Each of these pads carries half of a 150 kg sitter, 736 N, in a chair worn behind the legs in rain and mud, and 40,000 are needed a year. Measured from a point on the seat face, midway across and 3 mm above mid-height, it is fixed to a folding arm whose flat seat, about 47 mm wide, lies 13 mm behind that point and runs from 61 mm below to 31 mm above it; the arm is a 3 mm wall there, open from behind, with holes for four 4.8 mm screws, 15.3 mm to each side, 44 mm below and 22 mm above, and between 61 and 66 mm below the same point its front rises to the level of the face. Near the top the pad hangs from a belt by a 25 mm strap, 3.5 mm thick with its tape, and the middle of the neighbouring pad comes as near as 142 mm.

The pad has to spread 736 N under a thigh and pass it to a narrow arm. I mould it in PA6-GF30, which gives skin, ribs and bosses in one shot.

- **Face:** about 120 by 155 mm, which leaves a gap to the neighbouring pad. It is dished to a 250 mm radius, and its lower lip turns back so that the rim there does not press into the thigh.
- **Back:** a 3 mm skin with a rim. Four cross ribs and two long ones, 1.6 mm thick at their tips, reach back to the arm's seat.
- **Fixing:** four 4.8 × 13 mm thread-forming screws from behind. After the arm's 3 mm wall, 10 mm is left in each boss. The pilot holes are 3.8 mm, 0.8 of the screw's diameter.
- **Strap slot:** 31 by 7 mm, 3 mm clear at each edge of the strap, and high enough for its tape.
- **Notch:** cut in the lower edge, where the arm's front comes up to the face. Left square on the face, the edges of notch and strap slot would press into the thigh and chafe the strap, and so would the slot's back edge, round which the strap bends too. All of them are rounded to 1 mm, which still leaves 1 mm of the 3 mm skin straight in the slot. The notch's inner corners have a radius of about 2 mm, so that the rounding runs on round them; they stay clear of the arm.

The part in CadQuery (millimetres):

```python
"""Seat paddle: X across, Y up its face, Z out of it. The origin lies on the face, 3 mm above mid-height."""

import cadquery as cq

DRAFT = 0.6
SHUT_OFF = 3.5  # draft of faces on which a mould's halves shut on each other
WALL = 3
ARM_TOP_W = 48.4
PADDLE_W, PADDLE_TOP, PADDLE_LOW, PADDLE_TOP_R, PADDLE_LOW_R = 121, 75, -81, 59, 47
DISH_R, RIM_DEPTH, SEAT_DEPTH, PADDLE_RIB = 250, 6, 13, 1.6
RIM_INSET = 2.3  # of the rim's inner face at the foot of its draft: the rim is one wall thick at the dish
DISH_LINE = [(90, 3.4), (5, 0), (-56, 2.4), (-68, 0), (-92, -14)]
SLOT_W, SLOT_H, SLOT_Y = 31, 7, 64  # for 25 mm webbing
EDGE_R = 1  # of the edges of slot and notch that thigh and strap touch
PADDLE_SCREW, PADDLE_SCREW_X, PADDLE_SCREW_YS = (4.8, 13), 15.3, (-44, 22)
PADDLE_SCREWS = [(side * PADDLE_SCREW_X, y) for y in PADDLE_SCREW_YS for side in (-1, 1)]
PILOT = 0.8  # of a thread-forming screw's diameter


def dish(front, back):
    """The layer between two depths under the paddle's hollow face, whose lower lip turns back."""
    hollow = cq.Edge.makeThreePointArc(*[cq.Vector(p) for p in DISH_LINE[:3]])
    turn = cq.Edge.makeTangentArc(hollow.endPoint(), hollow.tangentAt(1), cq.Vector(DISH_LINE[3]))
    bend = turn.positionAt(0.5)
    line = DISH_LINE[:3] + [(bend.x, bend.y)] + DISH_LINE[3:]
    near, far = ([(y, z - depth) for y, z in line] for depth in (front, back))
    return (
        cq.Workplane("YZ")
        .moveTo(*near[0])
        .threePointArc(near[1], near[2])
        .threePointArc(near[3], near[4])
        .lineTo(*near[5])
        .lineTo(*far[5])
        .lineTo(*far[4])
        .threePointArc(far[3], far[2])
        .threePointArc(far[1], far[0])
        .close()
        .revolve(50, (0, DISH_R, 0), (1, DISH_R, 0))
        .rotate((0, 0, DISH_R), (0, 1, DISH_R), -25)
    )


def paddle_blank(inset, angle=1.5):
    """The paddle's outline, drafted toward its face."""
    plan = (
        cq.Sketch()
        .rect(PADDLE_W - 2 * inset, PADDLE_TOP - PADDLE_LOW - 2 * inset)
        .vertices(">Y")
        .fillet(PADDLE_TOP_R - inset)
        .reset()
        .vertices("<Y")
        .fillet(PADDLE_LOW_R - inset)
        .reset()
    )
    return (
        cq.Workplane("XY", origin=(0, (PADDLE_TOP + PADDLE_LOW) / 2, -20))
        .placeSketch(plan)
        .extrude(40, taper=angle)
    )


def faces_front(face):
    """Whether a face looks out of the paddle's front."""
    return face.normalAt().z > 0.5


paddle = paddle_blank(0).intersect(dish(0, RIM_DEPTH))
# The outer edge of the face, without the lines across it where the lip begins
paddle = (
    paddle.faces()
    .filter(faces_front)
    .edges()
    .filter(lambda e: abs(e.Center().x) > 1 or abs(e.Center().y) > 70)
    .fillet(2)
)
paddle = paddle.cut(paddle_blank(RIM_INSET, SHUT_OFF).intersect(dish(WALL, 20)))

# Slot for the hanger strap, its edges rounded on the face and on the back
slot = cq.Sketch().rect(SLOT_W + 0.7, SLOT_H + 0.7).vertices().fillet(3).reset()
paddle = paddle.cut(
    cq.Workplane("XY", origin=(0, SLOT_Y, -20)).placeSketch(slot).extrude(30, taper=1)
)
paddle = (
    paddle.edges()
    .filter(lambda e: abs(e.Center().x) < SLOT_W / 2 + 1 and abs(e.Center().y - SLOT_Y) < SLOT_H / 2 + 1)
    .filter(lambda e: abs(e.tangentAt(0.5).z) < 0.5)
    .fillet(EDGE_R)
)

# Notch for the arm's brow, its edge rounded on the face
notch = cq.Sketch().rect(ARM_TOP_W + 0.8, 100 - 62.5).vertices("<Y").fillet(2).reset()
paddle = paddle.cut(
    cq.Workplane(cq.Plane((0, -(62.5 + 100) / 2, 10), (1, 0, 0), (0, 0, -1)))
    .placeSketch(notch)
    .extrude(30, taper=1)
)
paddle = (
    paddle.faces()
    .filter(faces_front)
    .edges()
    .filter(lambda e: abs(e.Center().x) < ARM_TOP_W / 2 + 0.4 and e.Center().y < -62)
    .fillet(EDGE_R)
)

# Ribs and screw bosses on the back
ribs = (
    cq.Workplane(cq.Plane((0, 0, 10), (1, 0, 0), (0, 0, -1)))
    .pushPoints([(0, -y) for y in range(PADDLE_SCREW_YS[0], PADDLE_SCREW_YS[1] + 1, 22)])
    .rect(PADDLE_W, PADDLE_RIB + 0.5)
    .extrude(10 + SEAT_DEPTH, taper=DRAFT)
    .pushPoints([(-PADDLE_SCREW_X, 0), (PADDLE_SCREW_X, 0)])
    .rect(PADDLE_RIB + 0.5, 112)
    .extrude(10 + SEAT_DEPTH, taper=DRAFT)
)
ribs = ribs.intersect(
    cq.Workplane("XZ")
    .polyline(
        [
            (-ARM_TOP_W / 2, -SEAT_DEPTH),
            (ARM_TOP_W / 2, -SEAT_DEPTH),
            (PADDLE_W / 2 + 10, 11),
            (-PADDLE_W / 2 - 10, 11),
        ]
    )
    .close()
    .extrude(PADDLE_W, both=True)
)
ribs = ribs.cut(
    cq.Workplane("YZ")
    .polyline([(33, -SEAT_DEPTH), (57, -SEAT_DEPTH), (57, -2)])
    .close()
    .extrude(PADDLE_W, both=True)
)
for x, y in PADDLE_SCREWS:
    boss = cq.Solid.makeCone(
        PADDLE_SCREW[0], PADDLE_SCREW[0] + 0.2, SEAT_DEPTH, cq.Vector(x, y, -SEAT_DEPTH)
    )
    ribs = ribs.union(cq.Workplane(obj=boss))
ribs = ribs.intersect(paddle_blank(WALL / 2).intersect(dish(WALL / 2, 30)))

paddle = (
    paddle.union(ribs)
    .copyWorkplane(cq.Workplane(cq.Plane((0, 0, -SEAT_DEPTH), (1, 0, 0), (0, 0, -1))))
    .pushPoints([(x, -y) for x, y in PADDLE_SCREWS])
    .cskHole(PILOT * PADDLE_SCREW[0], PADDLE_SCREW[0], 82, PADDLE_SCREW[1] - WALL + 0.8)
)

result = paddle
```
